Six spring probes must touch the contacts under a small electronic workpiece, in a row at 2.54 mm pitch. This part holds them on a lifting yoke.

The probes plug into receptacles 1.68 mm thick with a 1.8 mm press ring. Their tips stand 4.5 mm out of the holder and should be pressed in by 1.8 mm of their 3 mm stroke, at 1.5 N each. Crimped leads leave below and join in a 3 mm cable, which must not pull on them.

From the yoke's top face, under the row's middle: M3 threads at x = ±12.5, each with a 5 mm centring sleeve that stands out 1.2 mm. With the yoke raised, the workpiece's underside is at 16.7 mm. A fixed part overhangs from 9 mm up, where x is below -11 and y above 4. One hundred a year.

The block must insulate, hold a press fit and keep the pitch. Acetal does this and mills cleanly; all six holes are drilled in one set-up.

Its height follows from the probes: 16.7 + 1.8 - 4.5 = 14 mm. Only a tower 18 mm wide rises that high. The screw flanges stop at 8 mm, below the overhanging part, and make the block 34 mm long and 10 mm wide.

The holes are 1.7 mm, so the receptacles slide in and only their 1.8 mm rings press. This leaves 0.84 mm between neighbours. Under the tower a room 17 × 6 mm and 6 mm deep gathers the leads. The cable leaves through a notch 2.7 mm deep; when the block is screwed down, the 3 mm cable is squeezed by 0.3 mm and takes the pull.

Two 5 mm counterbores, 1.3 mm deep, fit the sleeves and place the row.

CAD program (CadQuery, mm):

```python
"""Contact block. The receptacles' crimped leads gather in the room under the tower. Screwed down, the block clamps their 3 mm cable in the notch behind."""

import cadquery as cq

FREE = {2: 2.4, 3: 3.4, 4: 4.5, 5: 5.5, 8: 9}  # ISO 273 clearance holes
PLUG_SCREW = 12.5
PLUG_TOWER = 14
PROBE_PITCH = 2.54
PROBE_HOLE = 1.7
CENTRING = (3.2, 5, 2.4)

PROBES = [(k - 2.5) * PROBE_PITCH for k in range(6)]
CONTACT_L, CONTACT_W, CONTACT_FOOT, TOWER_L, CENTRING_DEEP = 34, 10, 8, 18, CENTRING[2] / 2 + 0.1
WIRE_ROOM, WIRE_ROOM_W, WIRE_ROOM_T, CABLE_GRIP = [(-5.5, -0.5), (5.5, -0.5)], 6, 6, (3.2, 2.7)

wire_room = (
    cq.Workplane("XY")
    .center(0, WIRE_ROOM[0][1])
    .slot2D(WIRE_ROOM[1][0] - WIRE_ROOM[0][0] + WIRE_ROOM_W, WIRE_ROOM_W)
    .extrude(WIRE_ROOM_T)
)
cable_notch = cq.Workplane("XY").box(CABLE_GRIP[0], CONTACT_W / 2, CABLE_GRIP[1], centered=(True, False, False))

result = (
    cq.Workplane("XY")
    .box(CONTACT_L, CONTACT_W, CONTACT_FOOT, centered=(True, True, False))
    .union(cq.Workplane("XY").box(TOWER_L, CONTACT_W, PLUG_TOWER, centered=(True, True, False)))
    .cut(wire_room)
    .cut(cable_notch)
    .faces(">Z")
    .workplane(origin=(0, 0, 0))
    .pushPoints([(x, 0) for x in PROBES])
    .hole(PROBE_HOLE, PLUG_TOWER - WIRE_ROOM_T)
    .faces("<Z")
    .workplane(origin=(0, 0, 0))
    .pushPoints([(-PLUG_SCREW, 0), (PLUG_SCREW, 0)])
    .cboreHole(FREE[3], CENTRING[1], CENTRING_DEEP)
)
```
